Water jets must not get past the lid of a heater's wiring box (IP66). The lid is screwed down onto hard stops, so the space for the seal is fixed.

- Gap between the flat rim and the flat lid when closed: 4.1 mm.
- Rim: 119 x 139 mm outside, with an opening of 88.2 x 108.2 mm, corner radius 3 mm.
- Stops: four posts, 7.1 mm in diameter, at 51.5 and 61.5 mm from the two middle lines. Water can get in at these posts, so they must stay on the wet side.
- Squeeze between 10 and 25%, with thin sheet on both sides that must not bow.
- Air from -50 to +50 °C; opened now and then for years.
- 300 a year.

Silicone stays elastic at -50 °C, and a soft grade, 30 Shore A, spares the thin lid. With 5 mm sheet in a 4.1 mm gap the squeeze is 0.9 / 5 = 18%, in the middle of the range.

I want one closed frame with no joint to leak. A steel-rule die cuts it from sheet in one stroke, and at 300 a year a mould isn't worth having.

The frame is 112 x 132 mm outside with a 6 mm band, so it lies wholly on the rim. At the corners it has to pass inside the posts. I cut each outer corner back with a 4.5 mm radius about the post, which leaves 0.95 mm round it. The inner corners get an 18 mm radius, which keeps 5.1 mm of rubber at the narrowest place and still stays clear of the rim's opening.

The part in build123d (millimetres):

```python
"""Gasket."""

from math import copysign
from build123d import *

LID_SCREWS = [(sx * 51.5, sy * 61.5) for sx in (-1, 1) for sy in (-1, 1)]
GASKET_L, GASKET_W, GASKET_T, GASKET_BAND, GASKET_R = 112, 132, 5, 6, 18  # 30 Shore A
GASKET_NOTCH = 4.5  # radius round each standoff
CUT = Mode.SUBTRACT

# Drawn at its free thickness, so it stands into the rim by its squeeze
with BuildPart() as gasket:
    with BuildSketch():
        Rectangle(GASKET_L, GASKET_W)
        with Locations([(x + copysign(GASKET_NOTCH, x), y + copysign(GASKET_NOTCH, y)) for x, y in LID_SCREWS]):
            RectangleRounded(4 * GASKET_NOTCH, 4 * GASKET_NOTCH, GASKET_NOTCH, mode=CUT)
        RectangleRounded(GASKET_L - 2 * GASKET_BAND, GASKET_W - 2 * GASKET_BAND, GASKET_R, mode=CUT)
    extrude(amount=GASKET_T)

result = gasket.part
```
